Hot helium leaves a compressor capsule by an upright socket on its axis and must reach the cooler. Take the capsule socket's mouth as datum, z upward: the cooler's socket has its mouth at x = −36, y = −124, z = −9 mm. Both face up, with a 6.5 mm bore that takes 6.35 mm tube 6 mm deep. The capsule stands on rubber and can move 1 mm, while the cooler is fixed; it turns at up to 3450 rpm, day and night. A thermostat 12 mm long, which trips at 93 °C, clips on just above the capsule's socket. The cabinet's side is at x = −91.8 and its roof at z = 38.8; below the sockets, capsule fins and cooler fill the space inward of x = −73. Pressure can rise to 2.4 MPa. We need 300 pipes a year.

The capsule shakes and the cooler doesn't, so the pipe has to be a spring as well. Straight across above the sockets, it would be only about 195 mm of tube, and far stiffer. I lead the pipe out to the side and hang a U in the free lane there, with legs 148 mm deep and 40 mm apart. That makes about 530 mm of tube. I estimate 40 MPa in it, still to be tested.

The U's centre line is at x = −80, which leaves 8.6 mm to the cabinet's side. Both ends point down, so the pipe drops into its sockets from above and is brazed. The first 15 mm above the capsule's socket is straight, for the thermostat.

The wall is 0.8 mm: 2.4 × 4.75/1.6 is 7 MPa. Soft copper brazes easily, and all six bends are 90° at one 13 mm radius, so a CNC bender makes it with one tool.

The model, in build123d:

```python
"""Discharge pipe, in the cabinet's coordinates: the capsule socket's mouth, the brief's datum, is at (-62, 42, 300)."""

from build123d import *

DEPTH = 420
UNDER = 50                                    # room for the castors
THIN, THICK = 1.2, 2                          # the two sheets; inside bend radius = thickness
FLOOR = UNDER + THICK
ROW_Z = 309
SUPPLY_X, RETURN_X = 73, 123
CONTROL_Z = 312
CHARGE_X = -45
GAUGE_AT = (108, 171)
GAUGE_END = -66
FAN_X = -18
COOLER_Y = -70
COIL_PITCH = 32
ROW_GAP = 24
COIL_TOP = 291
COIL_XS = [COIL_PITCH * (k - 2.5) for k in range(6)]
COIL_HOLES = [(x, y) for y in (-ROW_GAP / 2, ROW_GAP / 2) for x in COIL_XS]
CAPSULE_AT = (-62, 42)
STUB_Z = 125
DISCHARGE_Z = 300
STUBS = [(88, -16), (76, 66)]                 # suction and sump, from the capsule's axis
SEPARATOR_AT, ADSORBER_AT, TANK_AT = (45, 67), (98, -2), (106, 108)
SHELL_L = 200
TANK_L = 220
HEAD_RIM = 5
HEAD_T = 9
PORT_R = 25
VESSEL_H, TANK_H = SHELL_L + 2 * HEAD_RIM, TANK_L + 2 * HEAD_RIM
SEPARATOR_SOCKETS, SEPARATOR_DRAIN = [(0, 0), (17, 0), (0, -17)], (-21.5, 0)  # inlet, feed, tap
TANK_SOCKETS = [(PORT_R, 0), (0, -PORT_R), (-PORT_R, 0)]                      # return, outlet, charge
NOSE = 19
TAIL_END = -24
INNER_Y, INNER_Z = -54, 286                   # the adsorber's inlet coupling
BLOCK, BLOCK_AT = (130, 50, 46), (20, 179, 112)
ROW_A = -12
ROW_B = 12
PORT_XS = [13 + 21 * k for k in range(6)]
SUCTION_PORT, OIL_PORT, DRAIN_PORT, CHECK_PORT, SWITCH_PORT, TANK_PORT = [(x, ROW_A) for x in PORT_XS]
GAUGE_PORT, TAP_PORT, RELIEF_PORT, BYPASS_PORT, SOLENOID_PORT = [(x, ROW_B) for x in PORT_XS[1:]]
BLOCK_TOP = BLOCK_AT[2] + BLOCK[2]
GAS, SUCTION, SENSE = (6.35, 0.8, 13), (8, 0.75, 16), (3.18, 0.7, 7)
SOCKET = 6
FERRULE = 12
FITTINGS = {"Suction fitting": (SUCTION, 16, 24, [SUCTION_PORT]), "Pipe fitting": (GAS, 14, 24, [TANK_PORT, TAP_PORT]),  # pipe, flats, height, ports
            "Gauge fitting": (SENSE, 12, 24, [GAUGE_PORT]), "Oil strainer": (GAS, 17, 50, [OIL_PORT]), "Drain strainer": (SENSE, 14, 36, [DRAIN_PORT])}


def rear(x, z):
    """A place on the connection panel's face, z outward."""
    return Plane((x, -DEPTH / 2, z), (1, 0, 0), (0, -1, 0)).location


def front(x, z, y=DEPTH / 2):
    """A place on the control panel's face, or on a face behind it, z outward."""
    return Plane((-x, y, z), (-1, 0, 0), (0, 1, 0)).location


def up(z):
    return Pos(0, 0, z)


def under(z):
    """Upside down, at height z."""
    return Pos(0, 0, z) * Rot(180, 0, 0)


def on_block(port, z=BLOCK_TOP):
    return BLOCK_AT[0] + port[0], BLOCK_AT[1] + port[1], z


def on_cooler(hole, z):
    return FAN_X + hole[0], COOLER_Y + hole[1], z


def bent(points, d, wall, radius):
    """Tube, or wire if wall is 0, bent round the corners of a path."""
    with BuildPart() as part:
        with BuildLine() as path:
            FilletPolyline(*points, radius=radius)
        with BuildSketch(Plane(points[0], z_dir=Vector(points[1]) - Vector(points[0]))):
            Circle(d / 2)
            if wall:
                Circle(d / 2 - wall, mode=Mode.SUBTRACT)
        sweep(path=path.line)
    return part.part


COUPLINGS = [*[p * up(-THIN) for p in (rear(SUPPLY_X, ROW_Z), rear(RETURN_X, ROW_Z), front(CHARGE_X, CONTROL_Z))],
             Plane((ADSORBER_AT[0] + PORT_R, INNER_Y, INNER_Z), (1, 0, 0), (0, -1, 0)).location]
FEMALE = COUPLINGS[3] * under(2 * NOSE)
SUCTION_STUB, SUMP_STUB = [(CAPSULE_AT[0] + x, CAPSULE_AT[1] + y) for x, y in STUBS]
DRAIN_RUN, CROSS_RUN, TANK_RUN, LOW_RUN, HIGH_RUN = 274, 285, 302, 311, 328  # heights at which the pipes pass each other
MIDDLE_RUN, SIDE_RUN, FEED_RUN = 30, 146, (295, 254)                         # lanes either side of the vessels; the feed's heights
DISCHARGE_LOOP, DISCHARGE_LOW = [(-142, -18), (-142, -58)], 180
SUCTION_LOOP, SUCTION_HIGH, SUCTION_LOW = [(26, -24), (50, 18)], 180, 110


def in_tail(place, back=0):
    """Where a pipe ends in a coupling's tail, or a point on its line further back."""
    return tuple((place * up(TAIL_END + SOCKET - back)).position)


def on_head(at, port, height=VESSEL_H):
    return at[0] + port[0], at[1] - port[1], FLOOR + height


def riser(mouth, z, deep=SOCKET):
    """A pipe's end in an upright socket, and the corner above it."""
    return [(*mouth[:2], mouth[2] - deep), (*mouth[:2], z)]


def dropper(mouth, z, deep=SOCKET):
    return riser(mouth, z, deep)[::-1]


def to_block(port, z):
    """Down into the fitting on that port."""
    height = next(height for _, _, height, ports in FITTINGS.values() if port in ports)
    return dropper(on_block(port, BLOCK_TOP + height), z, FERRULE)


def loop(legs, start, low, end):
    return [(*legs[0], start), (*legs[0], low), (*legs[1], low), (*legs[1], end)]


GAS_IN, GAS_OUT, OIL_IN, OIL_OUT = [on_cooler(COIL_HOLES[k], COIL_TOP) for k in (0, 5, 6, 11)]
INLET, FEED, TAP, DRAIN = [on_head(SEPARATOR_AT, p) for p in (*SEPARATOR_SOCKETS, SEPARATOR_DRAIN)]
TANK_IN, TANK_OUT, TANK_CHARGE = [on_head(TANK_AT, p, TANK_H) for p in TANK_SOCKETS]
TURN = 28                                     # from a pipe's end in a tail to its first corner
GAUGE_LINE = [tuple((front(*GAUGE_AT) * up(GAUGE_END + FERRULE - back)).position) for back in (FERRULE + 9, 0)]
PIPES = {
    "Discharge pipe": (GAS, riser((*CAPSULE_AT, DISCHARGE_Z), HIGH_RUN) + loop(DISCHARGE_LOOP, HIGH_RUN, DISCHARGE_LOW, HIGH_RUN) + dropper(GAS_IN, HIGH_RUN)),
    "Cooled gas pipe": (GAS, riser(GAS_OUT, HIGH_RUN) + dropper(INLET, HIGH_RUN)),
    "Feed pipe": (GAS, riser(FEED, FEED_RUN[0]) + [(SIDE_RUN, 82, FEED_RUN[0]), (SIDE_RUN, in_tail(FEMALE, TURN)[1], FEED_RUN[1]),
                                                   in_tail(FEMALE, TURN), in_tail(FEMALE)]),
    "Dip pipe": (GAS, [(ADSORBER_AT[0] + PORT_R, ADSORBER_AT[1], z) for z in (FLOOR + HEAD_T + 4, INNER_Z)] + [in_tail(COUPLINGS[3])]),
    "Supply pipe": (GAS, riser(on_head(ADSORBER_AT, (-PORT_R, 0)), ROW_Z) + [in_tail(COUPLINGS[0])]),
    "Return pipe": (GAS, riser(TANK_IN, ROW_Z) + [(SIDE_RUN, 60, ROW_Z), (SIDE_RUN, -125, ROW_Z), in_tail(COUPLINGS[1], TURN), in_tail(COUPLINGS[1])]),
    "Tank pipe": (GAS, riser(TANK_OUT, TANK_RUN) + to_block(TANK_PORT, TANK_RUN)),
    "Suction pipe": (SUCTION, riser((*SUCTION_STUB, STUB_Z), SUCTION_HIGH) + loop(SUCTION_LOOP, SUCTION_HIGH, SUCTION_LOW, CROSS_RUN)
                     + [(MIDDLE_RUN, 55, CROSS_RUN)] + to_block(SUCTION_PORT, CROSS_RUN)),
    "Tap pipe": (GAS, riser(TAP, CROSS_RUN) + to_block(TAP_PORT, CROSS_RUN)),
    "Charge pipe": (GAS, riser(TANK_CHARGE, CONTROL_Z) + [in_tail(COUPLINGS[2], TURN), in_tail(COUPLINGS[2])]),
    "Gauge pipe": (SENSE, to_block(GAUGE_PORT, 198)[::-1] + GAUGE_LINE),
    "Sump pipe": (GAS, riser((*SUMP_STUB, STUB_Z), LOW_RUN) + [(OIL_IN[0], 100, LOW_RUN)] + dropper(OIL_IN, LOW_RUN)),  # its loop lies over the capsule
    "Cooled oil pipe": (GAS, riser(OIL_OUT, LOW_RUN) + [(MIDDLE_RUN, 55, TANK_RUN)] + to_block(OIL_PORT, FEED_RUN[0])),
    "Drain pipe": (SENSE, [(*DRAIN[:2], z) for z in (FLOOR + HEAD_T + 8, DRAIN_RUN)] + to_block(DRAIN_PORT, DRAIN_RUN))}
name = "Discharge pipe"

size, points = PIPES[name]

result = bent(points, *size)
```
